Two 6205 ball bearings carry each wheel axle of a small off-road robot, and something must hold their inner rings apart while a locknut clamps the stack with up to 10 kN. The axle is 25.01 mm in diameter; the facing ends of the inner rings are 25 mm apart and 33.6 mm across, with 1 mm rounded corners at the bore. The outer rings are held apart by a sleeve of 46 mm bore, which stands still while this part turns at up to 120 rpm. The space is sealed and greased. Yearly need: 400.

The spacer only takes compression, so plain S235 tube will do, turned to length and blackened against rust before assembly.

Its 25 mm length sets the bearings' spacing. The bore is 25.2 mm: it slides over the 25.01 mm seat without a fit of its own.

The outside is 31 mm. That stays within the 33.6 mm ring face, so the spacer can't touch the bearing's seal, and it leaves 7.5 mm to the standing sleeve.

All edges have 0.5 mm chamfers, and the rings' rounded corners end at 27 mm, so each end bears between 27 and 30 mm, on 134 mm². At 10 kN that is 75 MPa, about a third of the steel's yield.

The model, in build123d:

```python
"""Inner spacer."""

from build123d import *

BEARING_W = 15
BEARING_AT = (-3, 37)
SPACER_L = BEARING_AT[1] - BEARING_AT[0] - BEARING_W
INNER_SPACER = (25.2, 31)
LEAD_IN = 0.5


def outline(points):
    """A sketch through the corners; a third number rounds that corner."""
    with BuildSketch() as sketch:
        with BuildLine():
            Polyline(*[p[:2] for p in points], close=True)
        make_face()
        for p in points:
            if len(p) > 2:
                fillet(sketch.vertices().sort_by_distance((p[0], p[1], 0))[0], p[2])
    return sketch.sketch


def half_section(points):
    """A profile of (radius, height) corners, ready to revolve about z."""
    return Plane.XZ * outline(points)


def ring_section(bore, outside, length, edge):
    a, b = bore / 2, outside / 2
    return half_section([(a + edge, 0), (b - edge, 0), (b, edge), (b, length - edge), (b - edge, length), (a + edge, length), (a, length - edge), (a, edge)])


with BuildPart() as spacer:
    revolve(ring_section(*INNER_SPACER, SPACER_L, LEAD_IN), Axis.Z)

result = spacer.part
```
